Background: a robot arm's foot has to sit true on a welded steel pedestal, whose top plate shrinks a little in welding.

- Datum: the top plate's face, z = 0. The plate is 196 mm across.
- From below come four M10 screws on a 150 mm circle at 60, 120, 240 and 300°, reaching 19 mm into the part.
- On the same circle, at 90 and 270°, two 8 mm dowels stand 8 mm out of the plate. Their spacing may be slightly off.
- The arm's foot sits at z = 45 mm. It is 190 mm across and open underneath over 134 mm, and this part must close it against dust.
- Four M8 screws on a 170 mm circle, at 45° and every 90°, reach 15 mm in. Two 8 mm dowels stand at 90 and 270° on that circle, half of their 16 mm length in each part.
- Worst moment: 500 N m in any direction.
- Indoors; 1,500 a year.

Both faces must be flat and parallel, and everything else is round, so I turn it from 6061-T6 bar and drill it from both sides. Anodising protects it, but both faces stay bare to earth the pedestal.

The wall runs from 60 to 95 mm radius, which holds both screw circles. The M8 threads are 17 mm deep and the M10 threads 22 mm, a little more than their screws reach. The two sets stand at different angles and miss each other. At 500 N m the most loaded M10 sees about 1.7 kN, so the threads have ample reserve.

Hollowing the underside to 37 mm depth saves about 1.1 kg and leaves an 8 mm web, which closes the arm's foot.

One lower dowel gets a round hole and the other a slot with 2 mm of radial travel. The slot takes up the plate's shrinkage but still resists turning. The lowest 12 mm is 196 mm across, to match the plate.

The model, in OpenSCAD:

```openscad
/* Riser. */

$fn = 96;
eps = 0.01;

LEAD_IN = 0.5;
BASE_R = 95;
BASE_CIRCLE_R = 85;
BASE_DOWEL = [8, 16];
BASE_DOWEL_HOLE = BASE_DOWEL[0] + 0.03;
RISER = 45;
RISER_RIM = 12;
RISER_RIM_R = 98;
RISER_ROOM_R = 60;
RISER_WEB = 8;
RISER_CIRCLE_R = 75;
RISER_THREAD = 17;
RISER_SLOT = 2;  // the second dowel's travel, and its slot
RISER_SLOT_WIDTH = BASE_DOWEL[0] + 0.06;
PITCH = [[2, 0.4], [3, 0.5], [4, 0.7], [5, 0.8], [6, 1], [8, 1.25], [10, 1.5], [12, 1.75]];
TAP_DRILL = [[2, 1.6], [3, 2.5], [4, 3.3], [5, 4.2], [6, 5], [8, 6.8], [10, 8.5]];

module at_angles(r, angles, z = 0) {
    for (angle = angles)
        rotate([0, 0, angle]) translate([r, 0, z]) children();
}

// Evenly spaced places that straddle +x.
module bolt_circle(r, count, z = 0) {
    at_angles(r, [for (k = [0 : count - 1]) (k + 0.5) * 360 / count], z) children();
}

function drill_depth(size, thread) = thread + 2.5 * lookup(size, PITCH);

// A tapped or reamed hole down from z = 0, with its drilled end.
module blind_hole(d, depth, drill, drilled) {
    rotate_extrude()
        polygon([
            [0, eps], [d / 2, eps], [d / 2, -depth], [drill / 2, -depth],
            [drill / 2, -drilled], [0, -drilled - 0.3 * drill]
        ]);
}

module tapped(size, thread) {
    blind_hole(size, thread, lookup(size, TAP_DRILL), drill_depth(size, thread));
}

module reamed(d, depth) {
    blind_hole(d, depth, round(d) - 0.2, depth + 1);
}

module slot(travel, width, depth) {
    translate([0, 0, -eps])
        linear_extrude(depth + eps)
            hull()
                for (x = [-travel / 2, travel / 2])
                    translate([x, 0]) circle(d = width);
}

module body() {
    web_z = RISER - RISER_WEB;
    rotate_extrude($fn = 360)
        polygon([
            [0, web_z],
            [RISER_ROOM_R - 1, web_z], [RISER_ROOM_R, web_z - 1],
            [RISER_ROOM_R, LEAD_IN], [RISER_ROOM_R + LEAD_IN, 0],
            [RISER_RIM_R - LEAD_IN, 0], [RISER_RIM_R, LEAD_IN],
            [RISER_RIM_R, RISER_RIM - 1], [RISER_RIM_R - 1, RISER_RIM],
            [BASE_R, RISER_RIM],
            [BASE_R, RISER - LEAD_IN], [BASE_R - LEAD_IN, RISER],
            [0, RISER]
        ]);
}

difference() {
    body();

    bolt_circle(BASE_CIRCLE_R, 4, RISER)
        tapped(8, RISER_THREAD);
    at_angles(BASE_CIRCLE_R, [90, 270], RISER)
        reamed(BASE_DOWEL[0], BASE_DOWEL[1] / 2);

    // riser screws
    at_angles(RISER_CIRCLE_R, [60, 120, 240, 300])
        rotate([180, 0, 0]) tapped(10, RISER_THREAD + 5);

    // The dowels locate the riser on the pedestal and take the base's torque
    at_angles(RISER_CIRCLE_R, [90])
        rotate([180, 0, 0]) reamed(BASE_DOWEL_HOLE, BASE_DOWEL[1] / 2 + 0.5);
    at_angles(RISER_CIRCLE_R, [270])  // radial, as the top plate shrinks a little in welding
        slot(RISER_SLOT, RISER_SLOT_WIDTH, BASE_DOWEL[1] / 2 + 0.5);
}
```
